On a robot gripper, a flat bracket 38 mm wide crosses a 40 mm tube and carries a suction cup stem at each end. Between tube and bracket goes a part that seats the bracket and also shares vacuum out to both stems. From the tube's axis, the bracket's underside is 21 mm up. Two 5 mm U-bolts pass through, with legs 11.5 mm either way along the tube and 22.5 mm either way across it, each pulling 1.5 kN. A 14 mm stem sleeve stands 51 mm out, with a 4 mm thick, 17 mm hexagon nut against the bracket. Vacuum at −60 kPa arrives from below by an M6 elbow, from the left or the right, and leaves by two M5 fittings 8 mm across that point outward past the sleeve. A 200 N knock on a cup twists the joint by 10 N m. Eight are needed a year.

Seat and vacuum splitter become one milled 6061 block, which saves a separate manifold and its screws. It is 34 mm long, with a 20 mm radius seat and a flat top that backs the bracket on both sides of the tube.

On one side the block grows into a wing reaching 41 mm from the axis. A 3.3 mm gallery is drilled along it from one end, 33 mm out, and closed by an M4 plug. Two M6 ports enter from below, so the trunk can come from either side and the spare port is plugged or feeds the next bracket.

The M5 outlets sit 11.5 mm either side of the middle and 12.5 mm up. An 8 mm fitting then clears the stem sleeve by 0.5 mm and passes under its nut by the same.

Over the tube only 1 mm of metal remains. That crown is the weak place, and it relies on being clamped between tube and bracket.

The part in build123d (millimetres):

```python
"""Bracket saddle."""

from math import radians, sqrt, tan
from typing import NamedTuple
from build123d import *

TUBE_D = 40  # drawn precision tube, h9
TUBE_Z = 50
TUBE_SADDLE_H = 10
BRACKET_SADDLE_L, BRACKET_SADDLE_W, BRACKET_CROWN = 34, 56, 1
WING_Y, WING_ROOT, WING_Z = 41, 27, 5  # a wing of the saddle shares the vacuum out to the bracket's two stems
WING_GALLERY_Y, WING_GALLERY_Z, WING_PORT_X, WING_OUTLET_X = 33, 12.5, 10, 11.5
BRACKET_Z = TUBE_Z + TUBE_D / 2 + BRACKET_CROWN
U_BOLT_X = 11.5
U_BOLT_D = 5
U_BOLT_R = (TUBE_D + U_BOLT_D) / 2
AIR_THREAD = 9.73
AIR_THREAD_PITCH = 0.907
SIDES = (-1, 1)
UP = (0, 0, 1)
DOWN = (0, 0, -1)
RIGHT = (1, 0, 0)
FRONT = (0, -1, 0)
BACK = (0, 1, 0)
STANDING = (Align.CENTER, Align.CENTER, Align.MIN)
PITCH = {2.5: 0.45, 3: 0.5, 4: 0.7, 5: 0.8, 6: 1, 8: 1.25, 10: 1.5, AIR_THREAD: AIR_THREAD_PITCH}  # ISO 261 coarse, and G1/8
TAP_DRILL = {2.5: 2.05, 3: 2.5, 4: 3.3, 5: 4.2, 6: 5, 8: 6.8, 10: 8.5}
CLEARANCE = {2.5: 2.9, 3: 3.4, 4: 4.5, 5: 5.5, 6: 6.6, 8: 9, 10: 11}  # ISO 273 medium
DRILL_POINT = 118


class Drilling(NamedTuple):
    """A hole from its mouth along way. Depths count from the mouth; a blind hole ends in the drill's point."""

    at: tuple
    way: tuple
    d: float
    depth: float
    through: bool = False
    thread: float = 0
    thread_depth: float = 0
    recess_d: float = 0
    recess: float = 0
    sink_d: float = 0
    reamed: bool = False


def clear_hole(at, way, m, depth, **more):
    return Drilling(at, way, CLEARANCE[m], depth, through=True, **more)


def tapped_blind(at, way, m, thread_depth, depth=None, **more):
    return Drilling(at, way, TAP_DRILL[m], depth or thread_depth + 2 * PITCH[m], thread=m, thread_depth=thread_depth, **more)


def facing(at, way):
    """A place at a point, with its z axis along way."""
    return Location(Plane(at, x_dir=BACK if way[0] else RIGHT, z_dir=way))


def cut_holes(holes):
    """Cuts the holes in the part that is being built, all of one kind at a time."""
    kinds = {}
    for hole in holes:
        kinds.setdefault(hole._replace(at=None, way=None), []).append(facing(hole.at, hole.way))
    for hole, places in kinds.items():
        with Locations(*places):
            Cylinder(hole.d / 2, hole.depth, align=STANDING, mode=Mode.SUBTRACT)
            if hole.thread:
                Cylinder(hole.thread / 2, hole.thread_depth, align=STANDING, mode=Mode.SUBTRACT)
            if hole.recess:
                Cylinder(hole.recess_d / 2, hole.recess, align=STANDING, mode=Mode.SUBTRACT)
            if hole.sink_d:
                with Locations((0, 0, hole.recess)):
                    Cone(hole.sink_d / 2, hole.d / 2, (hole.sink_d - hole.d) / 2, align=STANDING, mode=Mode.SUBTRACT)
            if not hole.through:
                with Locations((0, 0, hole.depth)):
                    Cone(hole.d / 2, 0, hole.d / 2 / tan(radians(DRILL_POINT / 2)), align=STANDING, mode=Mode.SUBTRACT)


def tube_saddle(length, width, crown, back, holes):
    """Backs a plate where screws draw it onto the tube. The tube lies along x; back is the outline behind the seat, from below upward."""
    top = TUBE_D / 2 + crown
    low = top - TUBE_SADDLE_H
    with BuildPart() as saddle:
        with BuildSketch(Plane.YZ):
            Polygon((-width / 2, top), (-width / 2, low), (sqrt((TUBE_D / 2) ** 2 - low**2), low), *back, (back[-1][0], top), align=None)
            Circle(TUBE_D / 2, mode=Mode.SUBTRACT)
        extrude(amount=length / 2, both=True)
        cut_holes(holes)
    return saddle.part


U_BOLT_LEGS = [(s * U_BOLT_X, t * U_BOLT_R) for s in SIDES for t in SIDES]
WING_HOLES = [
    *[tapped_blind((s * WING_OUTLET_X, WING_Y, WING_GALLERY_Z), FRONT, 5, 5.2, depth=WING_Y - WING_GALLERY_Y) for s in SIDES],
    *[tapped_blind((s * WING_PORT_X, WING_GALLERY_Y, WING_Z), UP, 6, 5.5, depth=WING_GALLERY_Z - WING_Z + 1) for s in SIDES],
    tapped_blind((-BRACKET_SADDLE_L / 2, WING_GALLERY_Y, WING_GALLERY_Z), RIGHT, 4, 7.2, depth=BRACKET_SADDLE_L / 2 + WING_OUTLET_X + 1),
]
U_BOLT_HOLES = [clear_hole((x, y, BRACKET_Z - TUBE_Z), DOWN, U_BOLT_D, BRACKET_Z - TUBE_Z - WING_Z) for x, y in U_BOLT_LEGS]
BRACKET_SADDLE = (BRACKET_SADDLE_L, BRACKET_SADDLE_W, BRACKET_CROWN, [(WING_ROOT, WING_Z), (WING_Y, WING_Z)], U_BOLT_HOLES + WING_HOLES)

result = tube_saddle(*BRACKET_SADDLE)
```
